A flat motor, 32 mm across, has to be held in line with the worm of a robot wrist's gearbox by a part that hangs on the gearbox's two rails. With the worm's axis as datum, the rails are 6 mm square, centred 14.5 mm to each side and level with the axis, with M2 threads from above 34.5 mm from the gearbox's middle, and they end at 37 mm, where the motor's face lies; a 10 mm coupling ends at 31.6 mm. The motor has a 10 mm pilot, 1.5 mm long, and M2.5 threads 3.5 mm deep on a 9 mm radius at 75°, 195° and 315° (anticlockwise from the right, seen from the motor's side with the rails' threads facing up), gives up to 0.28 N m while it speeds up, and is fitted twice a year.

Forces are small: 0.28 N m over rails 29 mm apart is 10 N. Position is what counts, so I mill the plate from 5 mm 6061-T6, which just fits between coupling and motor face with 0.4 mm to spare.

A 10 mm bore takes the motor's pilot. The three screws go in from the coupling's side, with their heads sunk 2.6 mm; M2.5 × 5 screws then reach 2.6 mm into the motor's 3.5 mm threads.

Notches fit over the rails, and ears 2.6 mm thick take one M2 screw each. A crown of 12.5 mm radius rises between the ears, since the top screw's counterbore reaches 11.5 mm out. Below, the outline follows the motor's 32 mm. The counterbore at 195° leaves only 0.3 mm to a notch, which is tolerable because the rail lies behind it.

The model, in build123d:

```python
"""Flat motor plate, about the worm's axis. z = 0 is the face toward the coupling, 32 mm from the gearbox's middle; z runs toward the motor, and y up."""

import math
from functools import cache
from build123d import *

Y = Vector(0, 1, 0)
Z = Vector(0, 0, 1)
SIDES = (-1, 1)
LEAD_IN = 0.3
CORNER = 1.2
CLEAR = {1.6: 1.8, 2: 2.2, 2.5: 2.7, 3: 3.4}
FLAT_D = 32
FLAT_PILOT = 10
FLAT_BOLT_R = 9
FLAT_SUNK = (5, 2.6)
FLAT_SCREW_ANGLES, TAB_ANGLES = (105, 225, 345), {"pitch": 240, "roll": 105}
PLATE_T = 5
END_TOP_R, END_R, EAR_TOP, LEG_DROP, LEG_NOTCH = 12.5, 17.5, 5.6, 17, 9.5
RAIL = 6
RAIL_X = 14.5
CHEEK_INNER = 5.5


def frame(origin, z, x=None):
    return Location(Plane(origin, x_dir=x, z_dir=z))


def polar(r, angle, centre=(0, 0)):
    return centre[0] + r * math.cos(math.radians(angle)), centre[1] + r * math.sin(math.radians(angle))


def at_z(points, z):
    return [(x, y, z) for x, y in points]


def bosses(points, along, d, length, mode=Mode.ADD):
    with Locations(*[frame(p, along) for p in points]):
        Cylinder(d / 2, length, align=(Align.CENTER, Align.CENTER, Align.MIN), mode=mode)


def bores(points, along, d, depth, lead=0):
    """Round holes from the points, with a lead-in chamfer at the mouth."""
    bosses(points, along, d, depth, Mode.SUBTRACT)
    if lead:
        with Locations(*[frame(p, along) for p in points]):
            Cone(d / 2 + lead, d / 2 - lead, 2 * lead, align=(Align.CENTER, Align.CENTER, Align.MIN), mode=Mode.SUBTRACT)


def round_corners(sketch, points, radius):
    for point in points:
        fillet(sketch.vertices().sort_by_distance(point)[0], radius)


def end_plate_outline(legs):
    """About the worm's axis: a crown, two ears over the rails' notches and, if asked for, two legs. This plate has none, and below the notches it ends flush with the motor."""
    outer = CHEEK_INNER + PLATE_T
    with BuildSketch() as plate:
        Circle(END_R if legs else FLAT_D / 2)
        Rectangle(2 * END_R, END_R, align=(Align.CENTER, Align.MIN), mode=Mode.SUBTRACT)
        Rectangle(2 * END_R, EAR_TOP, align=(Align.CENTER, Align.MIN))
        Circle(END_TOP_R)
        round_corners(plate, [(s * math.sqrt(END_TOP_R ** 2 - EAR_TOP ** 2), EAR_TOP) for s in SIDES], CORNER)
        with Locations(*[(s * (RAIL_X + RAIL / 2), -0.05) for s in SIDES]):
            RectangleRounded(2 * RAIL, RAIL + 0.1, CORNER, mode=Mode.SUBTRACT)
        if legs:
            Rectangle(2 * outer, LEG_DROP, align=(Align.CENTER, Align.MAX))
            with Locations((0, -LEG_NOTCH)):
                RectangleRounded(2 * CHEEK_INNER, END_R, CORNER, align=(Align.CENTER, Align.MAX), mode=Mode.SUBTRACT)
            round_corners(plate, [(s * outer, -math.sqrt(END_R ** 2 - outer ** 2)) for s in SIDES], 2)
    return plate.sketch


EAR_HOLES = [(s * RAIL_X, EAR_TOP, PLATE_T / 2) for s in SIDES]
MOTOR_HOLES = {axis: [polar(FLAT_BOLT_R, 180 - tab - a) for a in FLAT_SCREW_ANGLES] for axis, tab in TAB_ANGLES.items()}


@cache
def make_flat_motor_plate():
    with BuildPart() as plate:
        extrude(end_plate_outline(False), PLATE_T)
        bores([(0, 0, PLATE_T)], -Z, FLAT_PILOT, PLATE_T, LEAD_IN)
        bores(at_z(MOTOR_HOLES["pitch"], 0), Z, CLEAR[2.5], PLATE_T)
        bores(at_z(MOTOR_HOLES["pitch"], 0), Z, *FLAT_SUNK)
        bores(EAR_HOLES, -Y, CLEAR[2], EAR_TOP)
    return plate.part


result = make_flat_motor_plate()
```
